Two traction batteries hang off the end of a vehicle's frame in this part. Datum: outer face of the frame's cross tube (x = 0, outward), the tube's underside (z = 0), and the vehicle's middle (y = 0).

- Cross tube: 80 wide, 60 high.
- Battery feet: 170 along x by 360 across, centred at x 105 and 281. Foam 7 thick goes beyond the outer one, and a stop stands at x 13. Batteries must slide out after a lift of 45 at most.
- A lug for a clamping rod is fixed to the outer end, z 12 to 20, 120 wide.
- Gearboxes stand at y ±192. Nothing lower than z −10.
- Load: 65 kg at x 193, with bumps of 3 g.
- Rain and some spilt acid.
- Needed: 300 a year.

Held at one end only, the tray bends most at the cross tube: 65 × 9.81 × 3 = 1.9 kN at 193 mm, or 370 N m.

It is laser-cut from 3 mm S235 and folded up on three sides. A 40 mm lip keeps the batteries in and still lets them slide out. At the tube, though, two such lips alone would see 231 MPa, right at yield. So over the last 250 mm the sides rise to 79 mm, and the stress falls to 59 MPa, the floor not counted.

Each side ends in an ear that reaches 40 mm over the tube, and the floor runs on 30 mm beneath it. The ears hang the tray's weight on the tube, but the welds must carry the bending: nothing else keeps the ears from sliding off, and the 3 mm floor beneath the tube would fold at 120 N m. Over the tube's 60 mm, 370 N m pulls each ear with 3.1 kN, or 43 MPa in one 3 mm fillet weld 34 mm long.

The inside is 366 wide, 3 more than the feet on each side. The folded corners stay open and let water out.

CAD program (CadQuery, mm):

```python
"""Battery tray. Its origin is under the middle of its floor, and x runs inward to the cross tube, whose outer face is at x = 188 and whose underside is at z = 3."""

import math
import cadquery as cq

ENDS = (-1, 1)  # right, then left
CROSS_TUBE = (80, 60, 3)
POST_TUBE = (40, 40, 3)
POST_DX = 300
BATTERY_W = 176
BATTERY_L = 366
BATTERY_RIM = 3
BATTERY_DXS = (425, 601)  # from the middle
TRAY_T, TRAY_R, TRAY_LIP, TRAY_PLAY, TRAY_LAP = 3, 3, 40, 3, 30  # the play is at each side of the cases
TRAY_WEB, TRAY_EAR = 250, (40, 16)  # its sides rise over this length, and hook over the cross tube
LINER_SET = 7
POST_OUT = POST_DX + POST_TUBE[0] / 2
BAY_END = BATTERY_W / 2 - BATTERY_RIM + LINER_SET  # from the middle of a battery
TRAY_W, TRAY_DX = BATTERY_L + 2 * (TRAY_T + TRAY_PLAY - BATTERY_RIM), BATTERY_DXS[1] + BAY_END + TRAY_T


def flange(at, way, width, height, t=TRAY_T, r=TRAY_R):
    """A flange that leaves the underside of a flat sheet at a point, along way, and is height high outside."""
    way = cq.Vector(*way)
    out, s = r + t, math.sin(math.radians(45))
    return (
        cq.Workplane(cq.Plane(origin=at, xDir=way, normal=way.cross(cq.Vector(0, 0, 1))))
        .moveTo(0, 0)
        .threePointArc((out * s, out * (1 - s)), (out, out))
        .lineTo(out, height)
        .lineTo(r, height)
        .lineTo(r, out)
        .threePointArc((r * s, out - r * s), (0, t))
        .close()
        .extrude(width / 2, both=True)
    )


TRAY_L, TRAY_TONGUE_W = TRAY_DX - POST_OUT, TRAY_W - 30


def tray_web():
    """What a side of the tray has above the lip, along x and up from the underside."""
    root, hook, (reach, height) = TRAY_L / 2, TRAY_T + CROSS_TUBE[1] + 0.3, TRAY_EAR
    return [(root - TRAY_WEB, TRAY_LIP), (root, TRAY_LIP), (root, hook), (root + reach, hook), (root + reach, hook + height), (root, hook + height)]


# the flat of the floor, between the bends
x0, x1 = TRAY_R + TRAY_T - TRAY_L / 2, TRAY_L / 2
y1 = TRAY_W / 2 - TRAY_R - TRAY_T

tray = (
    cq.Workplane("XY", origin=(x0, 0, 0))
    .box(x1 - x0, 2 * y1, TRAY_T, centered=(False, True, False))
    .union(flange((x0, 0, 0), (-1, 0, 0), 2 * y1, TRAY_LIP))
    .union(
        cq.Workplane("XY", origin=(x1, 0, 0))
        .box(TRAY_LAP, TRAY_TONGUE_W, TRAY_T, centered=(False, True, False))  # laps under the cross tube
    )
)
for j in ENDS:
    web = cq.Workplane("XZ").workplane(offset=j * TRAY_W / 2).polyline(tray_web()).close().extrude(-j * TRAY_T)
    tray = tray.union(flange(((x0 + x1) / 2, j * y1, 0), (0, j, 0), x1 - x0, TRAY_LIP)).union(web)

result = tray
```
